An electrical cabinet in a welded tube frame has a removable sheet panel on each side, and this piece gives the panel's screws something to bite. Its datum is the corner where a sloping rail's underside meets the front face of an upright post. The rail falls forward at 35.5 degrees, and a round leg closes the bay 225 mm ahead of the post. The panel is 1.2 mm thick, ends 2 mm short of rail and post, and must not stand proud of the frame. It has three 4.2 mm tapping screws: two 11 mm below the rail, 100 and 210 mm ahead of the post, and one 9 mm ahead of the post, 187 mm below the corner. The panel weighs a few hundred grams. Make 200 a year.

The screws lie along two edges of the bay, so one bent-knee strip follows both: 22 mm deep under the rail and 17 mm wide down the post. This puts each screw near the strip's middle. Cut as one flat piece, it fixes the screws' spacing by laser instead of by the welder's eye.

It is mild steel, to weld to the frame, and 1.9 mm thick, which gives a tapping screw more to hold than the 1.2 mm walls of rail and post do. The three holes are 3.2 mm pilots. The front end stops 3 mm short of the leg, so it needs no fitting there. The rear corner is cropped by 5 mm along both edges, because the rail is welded to the post there: left sharp, it would stand on the 3 mm bead and hold the strip and its holes about 3 mm low. With the crop, the strip lies against both rail and post and clears the bead by 1.8 mm. Welded about 2 mm inside the frame's outer face, it lets the panel sit just below flush. The beads go on its back: in front they would fill the 2 mm gap round the panel and lift its edge.

CAD program (CadQuery, mm):

```python
"""Panel strip, drawn flat in the frame's own coordinates: x runs back, y up, and the corner of rail and post is at x = -350.2, y = 1106.9."""

import math
import cadquery as cq


def tan(degrees):
    return math.tan(math.radians(degrees))


RAIL_W, RAIL_H = 31.75, 44.45
STOUT = 1.9
PILOT = 3.2
FRONT_POST_X = -328
FRONT_POST_FACE = FRONT_POST_X - RAIL_H / 2
NOSE_X, NOSE_Z, RAIL_SLOPE = -606, 944, 35.5
RAIL_HALF = RAIL_W / 2 / math.cos(math.radians(RAIL_SLOPE))  # half the sloping rail, measured upright


def rail_z(x):
    """Height of the sloping rail's middle."""
    return NOSE_Z + (x - NOSE_X) * tan(RAIL_SLOPE)


STRIP = STOUT
CORNER_CROP = 5  # along both edges of the rear corner, to clear the 3 mm bead between rail and post
SIDE_PANEL_SCREWS = [(x, rail_z(x) - RAIL_HALF - 11) for x in (-560, -450)] + [(FRONT_POST_FACE - 9, 920)]


def under(x, drop=0):
    return x, rail_z(x) - RAIL_HALF - drop


inner_corner = under(FRONT_POST_FACE - 17, 22)
outline = [
    under(-572),
    under(-572, 22),
    inner_corner,
    (FRONT_POST_FACE - 17, 905),
    (FRONT_POST_FACE, 905),
    under(FRONT_POST_FACE, CORNER_CROP),
    under(FRONT_POST_FACE - CORNER_CROP * math.cos(math.radians(RAIL_SLOPE))),
]

result = (
    cq.Workplane("XY")
    .polyline(outline)
    .close()
    .extrude(STRIP)
    .edges("|Z")
    .edges(cq.selectors.NearestToPointSelector((*inner_corner, STRIP / 2)))
    .fillet(3)
    .faces(">Z")
    .workplane(origin=(0, 0, 0))
    .pushPoints(SIDE_PANEL_SCREWS)
    .hole(PILOT)
)
```
